Car seats are set by hand on a stand, and its upper plate has to locate them the right way round. Under each 21 kg seat are two pins, straight for 19 mm and then tapered over another 14 mm, 33 mm in all: one of 20 mm diameter, which serves as datum, and one of 16 mm that stands 210 mm in front of it, give or take a few millimetres. The plate rests on a U-shaped steel wall, 260 mm wide outside with 50 mm front corners, that runs from 285 mm in front of the datum to 60 mm behind it. Far below, four M8 cap screws with 13 mm heads hold the stand down, 40 and 220 mm in front of the datum and 85 mm to either side; they must go in and out through this plate. Forty a year.

Two round holes would jam as soon as the pins' distance varied. The thick pin therefore gets a round hole of 20.5 mm, and the thin one a slot 16.5 mm wide and 22.5 long that points at it. The hole fixes the place and the slot only the direction, with about 3 mm of freedom either way. A seat turned round in its place doesn't go on, because the 20 mm pin can't seat in the slot. But the plate doesn't stop a seat that is set 210 mm too far back: turned about its thick pin, or with its thin pin in the round hole, it drops home, and the other pin hangs free 150 mm behind the plate. So as drawn it misses its first need. It must run 170 mm further back at full width, past the end of the wall: the other pin then lands on it and holds the seat 33 mm up, for all to see. Even the seat's whole 206 N on that pin, 150 mm behind the wall, bend the 260 mm wide plate with only 77 MPa. Until that is changed, the slot lies bare in front of such a seat, so whoever sets it must check that the slot is covered before letting go.

For the M8 screws there are four 15 mm holes. They pass a 13 mm head with its key, yet are too small for either pin, so a seat can't settle in one of them.

The plate is laser cut from 3.04 mm DC01 steel, with all openings in the same cut, so their places hold without a drill jig. Its outline follows the wall, with 50 mm front corners, and it is welded to it. Supported on three sides, it carries 206 N easily.

The part in CadQuery (millimetres):

```python
"""Fixture top."""

import cadquery as cq

PLATE = 3.04
FIXTURE_X = (-195, 150)
FIXTURE_HALF = 130
FIXTURE_R = 50
FIXTURE_SCREWS = [(x, y) for x in (-130, 50) for y in (-85, 85)]
SEAT_PINS = ((-120, 16), (90, 20))
PIN_PLAY = 0.5


def make_fixture_top():
    """The seat's thick pin goes into a round hole and its thin one into a slot; the holes for the screws take neither.
    x runs toward the rear, and x = 0 lies 90 mm in front of the thick pin."""
    (front, thin), (rear, thick) = SEAT_PINS
    return (
        cq.Workplane("XY")
        .box(FIXTURE_X[1] - FIXTURE_X[0], 2 * FIXTURE_HALF, PLATE, centered=(False, True, False))
        .translate((FIXTURE_X[0], 0, 0))
        .edges("|Z and <X")
        .fillet(FIXTURE_R)
        .faces(">Z")
        .workplane(origin=(0, 0, 0))
        .pushPoints(FIXTURE_SCREWS)
        .hole(15)
        .pushPoints([(rear, 0)])
        .hole(thick + PIN_PLAY)
        .pushPoints([(front, 0)])
        .slot2D(6 + thin + PIN_PLAY, thin + PIN_PLAY)
        .cutThruAll()
    )


result = make_fixture_top()
```
